The motor frame of our inflatable wing rests on the upper skin. Design the left support between the two; we build 20 wings a year.

The frame's left rail is 12 mm wide and runs fore and aft, 74 mm left of centre, with its underside 88 mm above the seam plane. It has M4 bolt holes at y = 70 and y = 132, where y runs forward. The skin under it slopes: about 37 mm above the seam plane at y = 55, 45 at y = 70, 66 at y = 132 and 80 at y = 195. It is coated cloth over air at 0.3 bar and can't be pierced.

The propeller pushes forward with 65 N, 42 mm above the rail's underside, shared by two supports. The frame comes off for transport, so the bolts are undone often. Expect rain, sun and vibration.

Two jobs pull apart here: a hard seat for bolts and a soft, wide grip on cloth. One sintered nylon piece does both, and its foot can follow the sloping skin exactly.

The foot is 140 x 40 mm and 2.5 mm thick measured upright (2.2 mm square to the skin at its steep rear end), thin enough to give with the skin, and bonded on. Two 12 mm square posts rise to the rail, about 43 mm high at the rear bolt and 22 mm at the front one. A 4 mm wall joins them and runs on forward, so the thrust doesn't rock the posts.

The thrust acts about 66 mm above the foot's middle: 65 x 66 / 2 = 2.1 N m for each support. Over the foot, that is 2,145 / (40 x 140^2 / 6) = 0.02 MPa, very little for a bond.

Each post has a 5 mm hole, 10 mm deep, for an M4 heat-set insert, since threads in nylon would wear with frequent undoing. Buy the slim kind that takes a 5 mm hole; the usual one wants about 5.6 mm. The insert doesn't lock its bolt against vibration, so put on fresh medium-strength thread locker each time the frame goes back.

The model, in CadQuery:

```python
"""Left frame saddle. Its origin is on the rail's underside, 88 mm above the seam plane, 74 mm left of centre and at y = 125,
over the foot's middle; X runs to the right, Y forward and Z up."""

import math
import cadquery as cq

CLOTH = 0.4
SEAM, EASE = 10, 1.5  # the welded flange all round, and how far the cloth's fold is eased where a cell rises from it
PITCH = 46  # width of a cell
DECK, DECK_REAR = 95, 410  # half the thickness of the body, and where its flat back ends
SMOOTH_CELLS = 4  # cells beside the middle one that stay smooth round the bay
HINGE_X, HINGE_Y, HINGE_SWEEP = 600, -297, 6
BODY_RIBS = [(1105, 225, 20, DECK), (1104, 225, 19, DECK), (1096, 240, 17, DECK), (1066, 280, 11, DECK), (980, 290, 0, DECK),
             (858, 250, -15, 91), (738, 220, -34, 86), (664, 200, -54, 80), (606, 190, -88, 74), (548, 180, -175, 68)]
FRAME_Z = 88
TUBE = 12
RAIL_X = 74
SADDLE_BOLTS, SADDLE_FROM, SADDLE_TO, SADDLE_W, SADDLE_WEB, PATCH = (70, 132), 55, 195, 40, 4, 2.5


class Section:
    def __init__(self, s, le, crest, deck, heel, te, h, belly):
        self.s, self.le, self.crest, self.deck = s, le, crest, deck
        self.heel, self.te, self.h, self.belly = heel, te, h, belly


def profile(c, wall, lean):
    """Control points (y, height) of a section's four curves, on the cloth's outer face."""
    le, te = c.le + 0.6 * wall * lean[0], c.te - 0.6 * wall
    nose, tail = c.le - c.crest, c.deck - c.heel
    # in the arch the tail comes right down to the seam
    heel = c.heel - 0.6 * wall * lean[1]
    curves = [[(le, 0), (le - 0.1 * nose, 0.6 * c.h), (le - 0.45 * nose, c.h), (c.crest, c.h)],
              [(c.crest, c.h), (c.deck, c.h)],
              [(c.deck, c.h), (c.deck - tail / 2, c.belly), (heel + 0.06 * tail, 0.62 * c.belly), (heel, 0)],
              [(heel, 0), ((2 * heel + te) / 3, 0), ((heel + 2 * te) / 3, 0), (te, 0)]]
    return [[(y, z + wall) for y, z in curve] for curve in curves]


def swell(a, b):
    """The crown section of the cell between ribs a and b. The air rounds a cell to a circle about the seam plane that passes through
    the edges of both webs, so it keeps its width at any pressure. The circle is drawn as a parabola"""
    bulge = math.sqrt((a.h ** 2 + b.h ** 2) / 2 + (b.s - a.s) ** 2 / 4) - (a.h + b.h) / 2
    return Section(
        s=(a.s + b.s) / 2,
        le=(a.le + b.le) / 2,
        crest=(a.crest + b.crest) / 2,
        deck=(a.deck + b.deck) / 2,
        heel=(a.heel + b.heel) / 2,
        te=(a.te + b.te) / 2,
        h=DECK,
        belly=(a.belly + b.belly) / 2 + bulge,
    )


def eased(curves, folds):
    """The same run of curves with a short flat across each fold (the curve that follows it: how much it leans in plan)."""
    out = [curves[0]]
    for k, curve in enumerate(curves[1:], 1):
        if k in folds:
            corner = curve[0]
            legs = [(p - corner).normalized() for p in (out[-1][-2], curve[1])]
            a, b = (corner + leg * (EASE * (1 + (folds[k] - 1) * leg.y ** 2)) for leg in legs)
            out[-1:] = [[*out[-1][:-1], a], [a, b]]
            curve = [b, *curve[1:]]
        out.append(curve)
    return out


def ribs():
    """The right wing's ribs, from the middle to the end of the body."""
    te = HINGE_Y + (PITCH * len(BODY_RIBS) - HINGE_X) * math.tan(math.radians(HINGE_SWEEP)) + SEAM
    return [Section(PITCH * (k + 0.5), le, le - nose, min(DECK_REAR, le - nose - 40), heel, te, h, h)
            for k, (le, nose, heel, h) in enumerate(BODY_RIBS)]


def wing_sections():
    """Crowns and ribs in turn, from the middle cell to the right."""
    left = ribs()[0]
    left.s = -PITCH / 2
    row = [left, *ribs()]
    out = []
    for k in range(SMOOTH_CELLS):
        before, a, b, after = row[max(k - 1, 0)], row[k], row[k + 1], row[k + 2]
        c = swell(a, b)
        c.le += (a.le + b.le - before.le - after.le) / 16
        c.heel += (a.heel + b.heel - before.heel - after.heel) / 16
        out += [c, b]
    return out


def outline(before, c, after):
    """The body's outline at section c, closed below the seam."""
    lean = [min(math.hypot(1, (v - u) / (after.s - before.s)), most)
            for u, v, most in ((before.le, after.le, 3), (before.heel, after.heel, 2))]
    curves = [[cq.Vector(c.s, y, z) for y, z in curve] for curve in profile(c, CLOTH, lean)]
    ends = (ribs()[0].le + 4 * SEAM, ribs()[0].te - 4 * SEAM)
    front, rear = (cq.Vector(c.s, y, CLOTH) for y in ends)
    low_front, low_rear = (cq.Vector(c.s, y, -SEAM) for y in ends)
    top = eased([[front, curves[0][0]], *curves, [curves[-1][-1], rear]], {1: lean[0], 4: lean[1], 5: 1})
    loop = [*top, [rear, low_rear], [low_rear, low_front], [low_front, front]]
    return cq.Wire.assembleEdges([cq.Edge.makeBezier(curve) for curve in loop])


def wing_body():
    """The two inflated cells under the rail, to shape the foot of what is bonded to them."""
    row = wing_sections()
    wires = [outline(*row[k - 1:k + 2]) for k in range(1, 6)]
    inner, outer = cq.Solid.makeLoft(wires[:3]), cq.Solid.makeLoft(wires[2:])
    return cq.Workplane(obj=inner.fuse(outer))


middle, start = (SADDLE_FROM + SADDLE_TO) / 2, SADDLE_BOLTS[0] - 6
bolts = [(0, y - middle) for y in SADDLE_BOLTS]
body = wing_body().translate((-RAIL_X, -middle, -FRAME_Z))

# A thin foot that follows the skin
foot = (
    cq.Workplane("XY")
    .box(SADDLE_W, SADDLE_TO - SADDLE_FROM, 2 * (DECK - SEAM * 2))
    .edges("|Z")
    .fillet(12)
    .intersect(body.translate((0, 0, PATCH)))
)

web = (
    cq.Workplane("XY")
    .center(0, (start + SADDLE_TO - 5) / 2 - middle)
    .rect(SADDLE_WEB, SADDLE_TO - 5 - start)
    .extrude(-DECK / 2)
)
posts = cq.Workplane("XY").pushPoints(bolts).rect(TUBE, TUBE).extrude(-DECK / 2)
inserts = cq.Workplane("XY").pushPoints(bolts).circle(2.5).extrude(-10)  # for M4 heat-set inserts

result = web.union(posts).union(foot).cut(body).cut(inserts).mirror("YZ")
```
